A drone's battery plate stands 45 mm above its bottom plate, face to face, on posts at the rim. This is that post; there are six in each aircraft, so 1,800 a year.

An M3 × 10 screw comes through each plate, both 3 mm thick, into the post's ends on its axis. Each is tightened to about 1 kN. Printed brackets for the antennas and the nose slide down over the posts before the upper plate goes on. Their bores are 5.4 mm and must slide freely but not rattle. The packs add about 15 N a post at full thrust. It works outdoors in dry weather, and mass counts.

The brackets' 5.4 mm bores decide the shape: a plain round post of 5 mm, with 0.2 mm of play a side and no hexagon or collar to catch. I turn it from 6061-T6 bar, facing both ends so that the plates stand 45 mm apart, and anodise it.

Both ends are tapped M3. A 10 mm screw through a 3 mm plate reaches 7 mm in. The thread is 11 mm deep in a 13 mm hole, so the screw clamps before it bottoms. The middle 17.5 mm stays solid.

Outside the thread 1 mm of wall is left, an area of 12.6 mm². The screw's 1 kN stresses it to 80 MPa, which 6061-T6 bears easily, and the packs' 15 N hardly adds to that. A steel post would be nearly three times as heavy for strength that isn't needed.

The outer edges have 0.2 mm chamfers, so the brackets start easily.

CAD program (CadQuery, mm):

```python
"""Long standoff."""

import cadquery as cq

FOOT_H = 6
PLATE_T, ARM_T, BAY_H = 3, 10, 32
ARM_Z = FOOT_H + PLATE_T
SEAT_Z = ARM_Z + ARM_T
FLOOR_Z = SEAT_Z + PLATE_T
TOP_Z = FLOOR_Z + BAY_H
STANDOFF_D, STANDOFF_THREAD, STANDOFF_DRILL = 5, 11, 13
LONG_STANDOFF_H = TOP_Z - ARM_Z


def lathe_section(points):
    """A half section through the z axis, from (radius, z) corners."""
    return cq.Workplane("XZ").polyline(points).close()


length = LONG_STANDOFF_H

r = STANDOFF_D / 2
end = [(0, STANDOFF_DRILL + 0.75), (1.25, STANDOFF_DRILL), (1.25, STANDOFF_THREAD), (1.5, STANDOFF_THREAD), (1.5, 0), (r - 0.2, 0), (r, 0.2)]
post = lathe_section(end + [(x, length - z) for x, z in reversed(end)]).revolve(360, (0, 0, 0), (0, 1, 0))

result = post
```
